- Turns at up to 7,000 rpm and gives 1.3 Nm peak, with 150 N across its output end and 30 N along it.
- Datum: the motor's mounting face; plus is rearward.
- Output: 8 h6, ending at -20, M3 centre thread.
- Front bearing: bore 10, from 4.5 to 12.5. A 40 N spring pulls its inner ring forward.
- Rotor: two keyed cores, bore 10, from 19.9 to 64.9, with a 2 mm ring pressed on at each end. The cores' tab is 2.95 wide and reaches in to 4.3 from the axis.
- Rear bearing: bore 8, from 79 to 86; it locates the shaft both ways.
- Encoder hub: bore 6, clamped against the end at 97 by an M3 screw that enters 7.
- 20,000 a year.

C45 is strong enough unhardened: at the 7.5 mm undercut behind the output end, 150 × 18 / 41.4 gives 65 MPa in bending. I turn it with stock on the seats, then grind them all between centres.

Diameters step down both ways from a 13 mm collar, so every part slides on from its own end. The collar stops the front bearing on one side and the first ring on the other. The bearing seats are 0.009 over size, js5, tight enough with retaining compound to hold the front ring against its spring. The core seat is 10.04, for a press fit, and a 9.9 waist behind it lets the cores pass freely.

The rear bearing sits between the waist's shoulder and a circlip groove of 7.6. The keyway is 3 wide with its floor 4.2 from the axis. That lies above the 8 mm journal, so the cutter runs out to the rear without marking the seat.

CAD program (OpenSCAD, mm):

```openscad
// Shaft.

$fn = 96;
eps = 0.01;

LEAD_IN = 0.3;
DRILL_POINT = 140;
TAP_D = 3;
TAP = [0.5, 2.5];  // pitch and tap drill
DRILL_PAST = 2;
FRONT_BEARING = [10, 26, 8];  // 6000: bore, outside, width
FRONT_BEARING_X = 4.5;
SEAT_OVER = 0.009;  // with js5 the shaft's seats are m5: at its loosest the front ring holds over 500 N, against 40 N of preload
WAVE_X = FRONT_BEARING_X + FRONT_BEARING[2];
REAR_BEARING = [8, 22, 7];  // 608
REAR_BEARING_X = 79;
RETAINER_X = REAR_BEARING_X + REAR_BEARING[2];
CIRCLIP_GROOVE = 7.6;
CIRCLIP_SLOT = 0.9;
SHEET = 0.35;
SHEETS = 128;
STACK_X = 20;
STACK = SHEET * SHEETS;
CORE_SHEET = 0.5;
CORE_SHEETS = 90;
CORE_L = CORE_SHEET * CORE_SHEETS;
CORE_X = STACK_X + (STACK - CORE_L) / 2;
CORE_BORE = 10;
PRESS_FIT = 0.04;
KEYWAY_W = 3;
KEYWAY_FLOOR = 4.2;
RING_T = 2;
SHAFT_D = 8;  // h6
SHAFT_OUT = 20;
SHAFT_STEP = 2;
SHAFT_EDGE = 0.5;
UNDERCUT_D = 7.5;
UNDERCUT_W = 2;
CENTRE_SINK = 5.3;  // DIN 332 DS M3
CENTRE_THREAD = 9;
COLLAR_D = 13;
WAIST_D = 9.9;
JOURNAL_END = 88.5;
TAIL_D = 6;
TAIL_END = 97;
TAIL_SINK = 3.8;
TAIL_THREAD = 9;

NECK_X = -SHAFT_STEP - UNDERCUT_W;
CORE_FROM = CORE_X - RING_T;
CORE_TO = CORE_X + CORE_L + RING_T;
CIRCLIP_X = RETAINER_X + CIRCLIP_SLOT / 2;
FRONT_SEAT = FRONT_BEARING[0] + SEAT_OVER;
CORE_SEAT = CORE_BORE + PRESS_FIT;
REAR_SEAT = REAR_BEARING[0] + SEAT_OVER;

SHAFT_FRONT_STEPS = [
    [-SHAFT_OUT, SHAFT_D - 2 * SHAFT_EDGE],
    [SHAFT_EDGE - SHAFT_OUT, SHAFT_D],
    [NECK_X, SHAFT_D],
    [NECK_X + 0.7, UNDERCUT_D],
    [-SHAFT_STEP, UNDERCUT_D],
    [-SHAFT_STEP, FRONT_SEAT - 2 * LEAD_IN],
    [LEAD_IN - SHAFT_STEP, FRONT_SEAT],
    [WAVE_X, FRONT_SEAT],
    [WAVE_X, COLLAR_D],
    [CORE_FROM, COLLAR_D],
];
// core seat, waist, rear journal and encoder seat
SHAFT_REAR_STEPS = [
    [CORE_FROM, CORE_SEAT],
    [CORE_TO, CORE_SEAT],
    [CORE_TO + 1, WAIST_D],
    [REAR_BEARING_X, WAIST_D],
    [REAR_BEARING_X, REAR_SEAT],
    [JOURNAL_END - LEAD_IN, REAR_SEAT],
    [JOURNAL_END, REAR_SEAT - 2 * LEAD_IN],
    [JOURNAL_END, TAIL_D],
    [TAIL_END - LEAD_IN, TAIL_D],
    [TAIL_END, TAIL_D - 2 * LEAD_IN],
];

// Half the section of a round shape, from [place along the axis, diameter].
module half_section(steps) {
    polygon([for (s = steps) [s[1] / 2, s[0]]]);
}

// Depth of the tap drill's full diameter.
function drill_depth(thread) = thread + DRILL_PAST * TAP[0];

// How deep a 60 degree centre of that mouth is at the thread.
function centre_depth(sink) = (sink - TAP_D) / 2 / tan(30);

// A blind tapped hole with a 60 degree centre, from Z = 0 down.
module tapped_hole(thread, sink) {
    drill = TAP[1];
    depth = drill_depth(thread);
    point = depth + drill / 2 / tan(DRILL_POINT / 2);
    rotate_extrude()
        half_section([
            [eps, 0],
            [eps, sink + 2 * eps * tan(30)],
            [-centre_depth(sink), TAP_D],
            [-thread, TAP_D],
            [-thread, drill],
            [-depth, drill],
            [-point, 0],
        ]);
}

module ring_groove(at, width, floor_d) {
    translate([at, 0, 0])
        rotate([0, 90, 0])
            rotate_extrude()
                translate([floor_d / 2, -width / 2])
                    square([2, width]);
}

module keyway() {
    translate([0, 0, KEYWAY_FLOOR])
        linear_extrude(CORE_SEAT / 2)
            hull()
                for (x = [CORE_X, RETAINER_X])
                    translate([x, 0])
                        circle(d = KEYWAY_W);
}

module shaft() {
    difference() {
        rotate([0, 90, 0])
            rotate_extrude()
                half_section(concat(
                    [[-SHAFT_OUT, 0]],
                    SHAFT_FRONT_STEPS,
                    SHAFT_REAR_STEPS,
                    [[TAIL_END, 0]]
                ));
        ring_groove(CIRCLIP_X, CIRCLIP_SLOT, CIRCLIP_GROOVE);
        keyway();  // clocks the two cores
        translate([-SHAFT_OUT, 0, 0])
            rotate([0, -90, 0])
                tapped_hole(CENTRE_THREAD, CENTRE_SINK);
        translate([TAIL_END, 0, 0])
            rotate([0, 90, 0])
                tapped_hole(TAIL_THREAD, TAIL_SINK);
    }
}

shaft();
```
